Wheel centre for a foam-filled off-road tyre, 180 mm across. We build 24 a year and must keep them light. Zero is the tyre's middle, positive outward.

- Tyre: two beads of 82 mm bore, at 22 to 26 mm each side. A loose ring, 83 mm inside and 45 mm long, stands between them.
- Outside, a clamp ring 88 x 69 x 2.5 mm squeezes the beads. It has eighteen 2.4 mm holes on a 77 mm circle, for M2 x 8 screws.
- Wheel hub: 46 mm flange with its face at +2 mm, a 15.96 mm pilot 3 mm long, and six M2.5 threads on a 38 mm circle.
- A 31 mm bearing housing reaches in from the inboard side to -23 mm.

The wheel carries 120 N and 10.5 N m, and 84 N sideways at the ground when it skids. Wet grass and grit.

Acetal has about half the density of aluminium and doesn't corrode. At 24 a year a mould can't pay, so the rim is turned from black rod, then drilled and tapped.

The inboard bead rests against a fixed flange, 88 mm across. The tyre slides on from outside and the clamp ring closes it. Both bead seats are 81.8 mm, just under the beads' bore.

Under the outer seat the wall is 6.4 mm thick, to hold eighteen M2 threads, 6.5 mm deep. Between the seats nothing bears on the rim, so it is waisted to a 1.7 mm wall.

A 3 mm web at +2 mm meets the hub. Its 16 mm hole centres on the pilot, and six 2.9 mm holes take the screws. At full torque each carries 10.5 / 0.019 / 6 = 92 N, or 12 MPa on the web. A sideways skid also pulls the worst screw. With 84 N outward at the ground the rim tips about the far edge of the hub's flange, 90 + 23 = 113 mm away. The worst screw is 42 mm from that edge, and the squares of all six distances add up to 4257 mm², so it takes 84 x 113 x 42 / 4257 = 94 N. The 69 mm bore clears the bearing housing.

The model, in build123d:

```python
"""Rim."""

import math
from build123d import *

PITCH = {2: 0.4, 2.5: 0.45, 3: 0.5, 4: 0.7, 5: 0.8, 6: 1, 8: 1.25, 12: 1.75, 16: 1}
CORE = {2: 1.6, 2.5: 2.05, 3: 2.5, 4: 3.3, 5: 4.2, 6: 5, 8: 6.8, 12: 10.2}
CLEAR = {2: 2.4, 2.5: 2.9, 3: 3.4, 4: 4.5, 5: 5.5, 6: 6.6, 12: 13.5}
LEAD_IN = 0.5
DRILL_POINT = 140
BEAD_D = 82
BEAD_Z = 26
RIM_BORE, RIM_WAIST_D, RING_D, RING_T, RIM_PLAY = 69, 72.4, 88, 2.5, 0.2
WEB_Z, WEB_T, BEAD_PCD, BEAD_SCREWS, BEAD_THREAD = 2, 3, 77, 18, 6.5
WHEEL_PCD = 38
WHEEL_SCREWS = 6
WHEEL_PILOT_D = 16


def polar(r, angle, centre=(0, 0)):
    return (centre[0] + r * math.cos(math.radians(angle)), centre[1] + r * math.sin(math.radians(angle)))


def around(pcd, count, start=0, centre=(0, 0)):
    return [polar(pcd / 2, start + 360 * k / count, centre) for k in range(count)]


def broken(points):
    """A turned profile (r, z) in which a third number chamfers that corner."""
    out = []
    for k, (r, z, *size) in enumerate(points):
        for r1, z1, *_ in (points[k - 1], points[(k + 1) % len(points)]) if size else ():
            f = size[0] / math.hypot(r1 - r, z1 - z)
            out.append((r + (r1 - r) * f, z + (z1 - z) * f))
        out += [] if size else [(r, z)]
    return out


def section(points):
    with BuildSketch(Plane.XZ) as sketch:
        with BuildLine():
            Polyline(*broken(points), close=True)
        make_face()
    return sketch.sketch


def point_of(d):
    return d / 2 / math.tan(math.radians(DRILL_POINT / 2))


def core_depth(d, thread):
    return thread + 3 * PITCH[d]


def tapped(d, thread):
    """The room of a blind tapped hole below z = 0."""
    r, depth = CORE[d] / 2, core_depth(d, thread)
    with BuildPart() as hole:
        revolve(section([(0, 0), (d / 2, 0), (d / 2, -thread), (r, -thread), (r, -depth), (0, -depth - point_of(2 * r))]), Axis.Z)
    return hole.part


def rim_profile():
    land, waist, bore, back = (BEAD_D - RIM_PLAY) / 2, RIM_WAIST_D / 2, RIM_BORE / 2, -BEAD_Z - RING_T
    return [(land - 2, back, LEAD_IN), (RING_D / 2, back, LEAD_IN), (RING_D / 2, -BEAD_Z), (land, -BEAD_Z), (land, -21), (waist, -15), (waist, 9), (land, 17),
            (land, BEAD_Z, LEAD_IN), (bore, BEAD_Z), (bore, WEB_Z + WEB_T, 1.5), (WHEEL_PILOT_D / 2, WEB_Z + WEB_T), (WHEEL_PILOT_D / 2, WEB_Z, 0.3), (bore, WEB_Z), (bore, -15.5), (land - 2, -21.5)]


with BuildPart() as rim:
    revolve(section(rim_profile()), Axis.Z)
    with PolarLocations(WHEEL_PCD / 2, WHEEL_SCREWS):
        Hole(CLEAR[2.5] / 2)
    with Locations(*[(*at, BEAD_Z) for at in around(BEAD_PCD, BEAD_SCREWS)]):
        add(tapped(2, BEAD_THREAD), mode=Mode.SUBTRACT)

result = rim.part
```
